A swinging arm has to be locked to a 5 mm hinge shaft at any point along a 12 mm flat, and released again for service. The shaft lies half sunk in the arm, whose top face is level with the shaft's axis and 10 mm wide. From that axis, the shaft's flat is 2 mm up, M3 threads stand 5.5 mm to either side, and a shoulder of the arm rises 10.3 mm to one side from a rounded corner of 2.2 mm radius. The joint must pass 0.3 N·m without slip or play. Each hinge has two such joints, so 50 pieces a year.

If this piece touched both the shaft and the arm, tolerance would decide which one it grips. So its groove, 5.2 mm wide, bears on the shaft's flat, and a 0.4 mm gap stays open to the arm. All the screws' force then goes through the shaft, and the flat blocks rotation as well as friction does.

The block is 20 x 10 mm and its top lies 7.5 mm above the axis. That leaves 5.5 mm over the groove, where it bends, and 3.6 mm under the screw heads, which sink 3.5 mm. The lower corner next to the arm's shoulder has a 2 mm radius to clear the rounding there. It is milled from 6061 in two steps, first the top with its counterbores, then the groove.

The model, in build123d:

```python
"""Arm cap. Its groove bears on the shaft's flat, and a gap is left to the arm.

Drawn lying: the shaft's axis is the z axis, and y is up.
"""

from build123d import *

PX, NX, PY, NY, UP, DOWN = (Vector(v) for v in ((1, 0, 0), (-1, 0, 0), (0, 1, 0), (0, -1, 0), (0, 0, 1), (0, 0, -1)))
CUT = Mode.SUBTRACT
CLEARANCE = {2.5: 2.9, 3: 3.4, 4: 4.5, 5: 5.5, 6: 6.6}
COUNTERBORE = {3: 6.5, 4: 8}
SHAFT_D = 5
SHAFT_FLAT = 2
ARM_T = 10
HUB_X = 10
CAP_H, CAP_GAP, CAP_SCREW_X, CAP_SINK, CAP_R = 7.5, 0.4, 5.5, 3.5, (1, 2)


def block(xs, ys, zs, r=0, along=Axis.Z, mode=Mode.ADD):
    """A box between limits, its edges along one axis rounded."""
    with BuildPart() as box:
        with Locations(Vector(*(sum(v) / 2 for v in (xs, ys, zs)))):
            Box(*(abs(b - a) for a, b in (xs, ys, zs)))
        if r:
            fillet(box.edges().filter_by(along), r)
    add(box.part, mode=mode)


def about(size, middle=0):
    return middle - size / 2, middle + size / 2


def boss(points, way, d, length, mode=Mode.ADD):
    with Locations(*[Plane(origin=p, z_dir=way).location for p in points]):
        Cylinder(d / 2, length, align=(Align.CENTER, Align.CENTER, Align.MIN), mode=mode)


def drill(points, way, d, depth):
    boss(points, way, d, depth, CUT)


def counterbore(points, way, screw, depth, sink):
    drill(points, way, CLEARANCE[screw], depth)
    drill(points, way, COUNTERBORE[screw], sink)


def outline(corners, r=0):
    """A flat face from (x, y) corners of radius r, or (x, y, radius) corners."""
    points = [c[:2] for c in corners]
    if sum(a[0] * b[1] - b[0] * a[1] for a, b in zip(points, points[1:] + points[:1])) < 0:
        points.reverse()
    with BuildSketch() as shape:
        Polygon(*points, align=None)
        for x, y, radius in ((*c, r)[:3] for c in corners):
            if radius:
                fillet(shape.vertices().sort_by_distance((x, y, 0))[0], radius)
    return shape.sketch


with BuildPart() as p:
    extrude(outline([(HUB_X, CAP_GAP), (HUB_X, CAP_H, CAP_R[0]), (-HUB_X, CAP_H, CAP_R[0]), (-HUB_X, CAP_GAP, CAP_R[1])]), ARM_T / 2, both=True)
    block(about(SHAFT_D + 0.2), (0, SHAFT_FLAT), about(ARM_T), mode=CUT)
    counterbore([(s * CAP_SCREW_X, CAP_H, 0) for s in (-1, 1)], NY, 3, CAP_H, CAP_SINK)

result = p.part
```
